One strap holds the foot down in a brace shoe, and the wearer has only one good hand to work it.

It starts on the shoe's inner side, about 62 mm ahead of the ankle axis and 20 mm below it. It crosses the instep about 83 mm ahead and 31 mm above, and comes down on the outer side to 59 mm ahead and 28 mm below. There a patch of hook tape, 25 mm wide and 1 mm thick, ends about 10 mm before the strap does. A loop tape of 1 mm, of the same outline, will be sewn under the strap. The root is sewn to the inner half of the upper.

The largest load is the hand's pull when closing, about 50 N; the shoe's own 0.6 kg adds less than 20 N in the swing. Fingers may be weak or stiff. It gets wet and is opened several times a day. 120 a year.

The hand decides the tip. Past it, where the loop tape ends, the leather runs on as a tail 15 mm wide and about 105 mm long. The tail is folded back and sewn down on the outer face, over the strap's last 10 mm. This makes a finger loop with an opening of 30 x 20 mm, which gives a stiff finger a hold to pull by, with no need to pinch. Slits 2.3 mm wide would not do: no finger enters them, and the loop tape, which has no slits, would shut them 2 mm down. Webbing would fall flat, while leather 2 mm thick stands open by itself. The finger loop stands about 22 mm off the strap and can catch on a chair leg; that is the price of an opening that needs no pinch. The tip is round and reaches past the hook tape, so its last 10 mm stay loose and can be lifted by the finger loop to peel the strap open.

Leather 2 mm thick and 28 mm wide covers the 25 mm hook patch. The weakest place is the finger loop, 15 x 2 mm: even if one of its two sides bears the whole pull, 50 N/30 mm² = 1.7 MPa, easy for leather.

The strap is not quite parallel. It is cut as a slight cone, so that both edges lie down on an instep that falls toward the toe. It is cut flat and takes its curve on the shoe.

CAD program (FreeCAD, mm):

```python
"""Instep strap, as it lies on the shoe: x forward and y up from the ankle axis, z outward from the shoe's middle."""

import FreeCAD as App
import Part
from FreeCAD import Vector
import math

STRAP_T = 2
HOOK_T = 1
LOOP_T = 1
STRAP_W = 28
FINGER_OPENING, FINGER_LOOP_W, FINGER_LOOP_SEAM = (30, 20), 15, 10  # the seam lies on the strap's loose end
FINGER_LOOP_RISE = 0.5  # over the strap's underside, so that the straight tail stays clear of the loop tape
HEEL_Y, HEEL_ROUND, LAST_FULLNESS = -78, 34, (2.6, 5)
LAST = [(-50, 37, HEEL_Y, 78, -48), (0, 38, HEEL_Y, 72, -48), (62, 41, HEEL_Y, 42, -50), (102, 45, -84, 21, -57), (140, 47, -88, 2, -62), (168, 45, -83, -6, -59), (202, 40, -65, -13, -47)]
INSTEP_ARCH = ((59, -28), 22, 5, 0.03)


def turned(point, degrees):
    c, s = math.cos(math.radians(degrees)), math.sin(math.radians(degrees))
    return (point[0] * c - point[1] * s, point[0] * s + point[1] * c)


def running(lengths):
    """The sums of the lengths so far, from 0."""
    sums = [0.0]
    for length in lengths:
        sums.append(sums[-1] + length)
    return sums


def wrap(stations, layer, thick):
    """A sheet through the stations, with edges square to it."""
    run = running((b[0] + b[1] - a[0] - a[1]).Length / 2 + abs((b[1] - b[0]).Length - (a[1] - a[0]).Length) / 2 for a, b in zip(stations, stations[1:]))
    corners = ((0, layer), (1, layer), (1, layer + thick), (0, layer + thick))
    rails = []
    for k, d in corners:
        rail = Part.BSplineCurve()
        rail.interpolate(Points=[s[k] + s[2] * d for s in stations], Parameters=run)
        rails.append(rail)
    faces = []
    for a, b in zip(rails, rails[1:] + rails[:1]):
        poles = [list(pair) for pair in zip(a.getPoles(), b.getPoles())]
        side = Part.BSplineSurface()
        side.buildFromPolesMultsKnots(poles, a.getMultiplicities(), (2, 2), a.getKnots(), (0.0, 1.0), False, False, a.Degree, 1)
        faces.append(side.toShape())
    for s in (stations[0], stations[-1]):
        points = [s[k] + s[2] * d for k, d in corners]
        faces.append(Part.Face(Part.makePolygon(points + points[:1])))
    skin = Part.makeCompound(faces)
    skin.sewShape()
    return Part.makeSolid(skin.Shells[0])


def from_tip(stations):
    middles = [(s[0] + s[1]) / 2 for s in stations[::-1]]
    return running((b - a).Length for a, b in zip(middles, middles[1:]))[::-1]


def station_at(stations, distance):
    """The station so far from the tip, on a parabola through its three neighbours."""
    three = sorted(zip(from_tip(stations), stations), key=lambda pair: abs(pair[0] - distance))[:3]
    shares = [math.prod((distance - other) / (own - other) for other, _ in three if other != own) for own, _ in three]
    return [sum((s[k] * share for (_, s), share in zip(three, shares)), Vector()) for k in range(3)]


def tipped(stations, layer, thick):
    """The same lay with a round tip."""
    out = [s for s, distance in zip(stations, from_tip(stations)) if distance > STRAP_W / 2 + 1]
    for angle in range(0, 76, 15):
        low, high, normal = station_at(stations, STRAP_W / 2 * (1 - math.sin(math.radians(angle))))
        half = (high - low) * (math.cos(math.radians(angle)) / 2)
        out.append(((low + high) / 2 - half, (low + high) / 2 + half, normal.normalize()))
    return out, layer, thick


def slot(x0, x1, y, radius, z):
    """The outline of a slot between two arc centres."""
    return Part.Wire([
        Part.makeLine(Vector(x0, y - radius, z), Vector(x1, y - radius, z)),
        Part.Arc(Vector(x1, y - radius, z), Vector(x1 + radius, y, z), Vector(x1, y + radius, z)).toShape(),
        Part.makeLine(Vector(x1, y + radius, z), Vector(x0, y + radius, z)),
        Part.Arc(Vector(x0, y + radius, z), Vector(x0 - radius, y, z), Vector(x0, y - radius, z)).toShape(),
    ])


def strap(stations, layer, thick):
    """A strap with a round tip; its tail is folded back onto the outer face as a finger loop."""
    low, high, normal = stations[-1]
    ahead = low - station_at(stations, 1)[0]
    across = ahead.cross(normal)
    long, deep = FINGER_OPENING

    # The finger loop, seen across the strap: x past the tip, y away from the shoe
    z = -FINGER_LOOP_W / 2
    x0, x1 = deep / 2, long - deep / 2
    radius = deep / 2 + thick
    seam_top = 2 * thick - FINGER_LOOP_RISE
    seam_end = x0 - math.sqrt(radius ** 2 - (radius - seam_top) ** 2)
    outline = Part.Wire([
        Part.makeLine(Vector(-FINGER_LOOP_SEAM, 0, z), Vector(x1, 0, z)),
        Part.Arc(Vector(x1, 0, z), Vector(x1 + radius, radius, z), Vector(x1, 2 * radius, z)).toShape(),
        Part.makeLine(Vector(x1, 2 * radius, z), Vector(x0, 2 * radius, z)),
        Part.Arc(Vector(x0, 2 * radius, z), Vector(x0 - radius, radius, z), Vector(seam_end, seam_top, z)).toShape(),
        Part.makeLine(Vector(seam_end, seam_top, z), Vector(-FINGER_LOOP_SEAM, seam_top, z)),
        Part.makeLine(Vector(-FINGER_LOOP_SEAM, seam_top, z), Vector(-FINGER_LOOP_SEAM, 0, z)),
    ])
    width = Vector(0, 0, FINGER_LOOP_W)
    opening = Part.Face(slot(x0, x1, radius, deep / 2, z)).extrude(width)
    loop = Part.Face(outline).extrude(width).cut(opening)
    loop.Placement = App.Placement(
        (low + high) / 2 + normal * (layer + FINGER_LOOP_RISE),
        App.Rotation(ahead, across.cross(ahead), across, "XYZ"),
    )
    return wrap(*tipped(stations, layer, thick)).fuse(loop).removeSplitter()


def section(x, half, z0, z1, n, mid):
    """The outline across X at x, widest at height mid; n says how full it is above and below."""
    edges = []
    for high, power in zip((z1 - mid, z0 - mid), n):
        turns = [k * math.pi / 400 for k in range(401)]
        rise = [abs(math.sin(t)) ** (2 / power) if 0 < k < 400 else 0 for k, t in enumerate(turns)]
        fine = [Vector(x, half * math.copysign(abs(math.cos(t)) ** (2 / power), math.cos(t)), mid + high * r) for t, r in zip(turns, rise)]
        run = running((b - a).Length for a, b in zip(fine, fine[1:]))
        points = [fine[0]]
        for k in range(1, 12):
            s = run[-1] * k / 12
            i = sum(r <= s for r in run) - 1
            points.append(fine[i] + (fine[i + 1] - fine[i]) * ((s - run[i]) / (run[i + 1] - run[i])))
        points.append(fine[-1])

        # A cubic spline through the points at even knots, upright at both ends
        way = Vector(0, 0, math.copysign(run[-1] / 12, high))
        poles = [points[0], points[0] + way / 3, *points[1:-1], points[-1] + way / 3, points[-1]]
        for _ in range(40):
            for k in range(1, 12):
                before, after = 1 / 4 if k == 1 else 1 / 6, 1 / 4 if k == 11 else 1 / 6
                poles[k + 1] = (points[k] - poles[k] * before - poles[k + 2] * after) / (1 - before - after)
        curve = Part.BSplineCurve()
        curve.buildFromPolesMultsKnots(poles, [4] + [1] * 11 + [4], [float(k) for k in range(13)], False, 3)
        edges.append(curve.toShape())
    return Part.Wire(edges)


def even(rows, count=36):
    """Rows at even steps, on curves that pass through the given ones and never overshoot them."""
    steps = [math.hypot(b[0] - a[0], max(abs(v - u) for u, v in zip(a[1:4], b[1:4]))) for a, b in zip(rows, rows[1:])]
    rates = [[(v - u) / h for u, v in zip(a, b)] for a, b, h in zip(rows, rows[1:], steps)]
    slopes = [rates[0], *([2 * p * q / (p + q) if p * q > 0 else 0 for p, q in zip(a, b)] for a, b in zip(rates, rates[1:])), rates[-1]]
    out = []
    for i in range(count):
        s, k = i * sum(steps) / (count - 1), 0
        while k < len(steps) - 1 and s > steps[k]:
            s, k = s - steps[k], k + 1
        t, h = s / steps[k], steps[k]
        out.append([(1 + 2 * t) * (1 - t) ** 2 * a + t * (1 - t) ** 2 * h * p + t * t * (3 - 2 * t) * b + t * t * (t - 1) * h * q for a, b, p, q in zip(rows[k], rows[k + 1], slopes[k], slopes[k + 1])])
    return out


def last():
    """The last, with its heel rounded."""
    x, half, low, high, mid = LAST[0]
    heel = [(x + HEEL_ROUND * (0.7 + 0.3 * f - 0.7 * math.sqrt(1 - f * f)), half * f, mid + (low - mid) * (1 - (1 - f) ** 3 * 0.6), high, mid) for f in (0.18, 0.3, 0.45, 0.6, 0.75, 0.87, 0.95, 1)]
    wires = [section(x, half, low, high, LAST_FULLNESS, mid) for x, half, low, high, mid in even(heel + LAST[1:])]
    solid = Part.makeLoft(wires, True, False, False, 8)
    solid.rotate(Vector(0, 0, 0), Vector(1, 0, 0), -90)
    return solid


def arch_curve(arch, lift):
    """The upper's outer face, from the inner side over the instep to the outer side, where it lies higher by lift."""
    foot, lean, *_ = arch
    foot = Vector(*foot, 0)
    up, points, body = turned((0, 1), -lean), [], last()
    for angle in range(-90, 91, 15):
        a = math.radians(angle)
        ray = Vector(up[0] * math.cos(a), up[1] * math.cos(a), math.sin(a))
        inside = body.common(Part.makeLine(foot, foot + ray * 200))
        point = max((v.Point for v in inside.Vertexes), key=lambda p: (p - foot).dot(ray))
        points.append(point + ray * (lift * min(max(1 + angle / 60, 0), 1)))
    curve = Part.BSplineCurve()
    curve.interpolate(Points=points)
    return curve


def arch_lay(arch, start, end, width, lift, layer, thick):
    """A cone that lies on the upper along an arch."""
    _, lean, fall, widening = arch
    curve = arch_curve(arch, lift)
    length = curve.length()
    top = curve.value(curve.parameterAtDistance(length / 2, curve.FirstParameter))
    way = Vector(*turned((1, 0), -lean - fall), 0) / math.cos(math.radians(fall))
    stations = []
    for k in range(49):
        t = start + (end - start) * k / 48
        middle, along = curve.getD1(curve.parameterAtDistance(length * t, curve.FirstParameter))
        across = way + (middle - top) * (widening / STRAP_W)
        stations.append((middle - across * (width / 2), middle + across * (width / 2), along.cross(across).normalize()))
    return stations, layer, thick


result = strap(*arch_lay(INSTEP_ARCH, 0.05, 1, STRAP_W, HOOK_T, LOOP_T, STRAP_T))
Part.show(result)
```
